- Hinge pin between the hand lever and the pushing carriage of a potato cutter; one per machine, 4,000 a year.
- The carriage has two stainless ears, each 5.5 mm thick and 16 mm apart, with 8 mm holes. Datum is the outer face of one ear; the other outer face is 27 mm away.
- Between the ears sits the lever's eye, lined with plastic bushes of 8 mm bore over a width of 15.6 mm.
- Load: up to 1,600 N across the pin while the lever turns through 102 degrees.
- It must stay put by itself, yet come out for service with simple hand tools.
- Juice, salt and washing water reach it.

Bending decides this pin. The lever loads it over 15.6 mm, and the ears support it 21.5 mm apart between their centres. The moment is 1,600 × (21.5/4 − 15.6/8) = 5.5 N·m. At 8 mm that gives about 112 MPa; a 6 mm pin would reach some 260 MPa and bend. Stainless 303 suits both the load and the lathe.

I turn it to 7.92 mm, so it slips into the 8 mm holes by hand. A head 12 mm across and 2.5 mm thick stops it on one side. On the other, a groove 6 mm in diameter and 0.75 mm wide takes a standard retaining clip.

The groove begins 27.3 mm from the head, which leaves 0.3 mm of end play over the ears, so the pin stays free to turn. It lies outside the ears, where there is no bending. The pin ends 3 mm beyond the start of the groove and is chamfered for entry.

CAD program (OpenSCAD, mm):

```openscad
// Clevis pin.

$fn = 96;

PIN_D = 8;
PIN_PLAY = 0.08;
PIN_HEAD_D = 12;
PIN_HEAD_T = 2.5;
PIN_TIP = 3;
CLIP_D = 6;
CLIP_T = 0.7;
GROOVE_W = CLIP_T + 0.05;
EAR_T = 5.5;
EAR_GAP = 16;
LONG_GRIP = EAR_GAP + 2 * EAR_T + 0.3;
CHAMFER = 0.5;

module pin(grip) {
    head_r = PIN_HEAD_D / 2;
    shank_r = (PIN_D - PIN_PLAY) / 2;
    groove_r = CLIP_D / 2;
    end_z = -(grip + PIN_TIP);

    rotate_extrude()
        polygon([
            // shank tip
            [0, end_z],
            [shank_r - CHAMFER, end_z],
            [shank_r, end_z + CHAMFER],
            // groove
            [shank_r, -grip - GROOVE_W],
            [groove_r, -grip - GROOVE_W],
            [groove_r, -grip],
            [shank_r, -grip],
            // head
            [shank_r, 0],
            [head_r, 0],
            [head_r, PIN_HEAD_T - CHAMFER],
            [head_r - CHAMFER, PIN_HEAD_T],
            [0, PIN_HEAD_T]
        ]);
}

pin(LONG_GRIP);
```
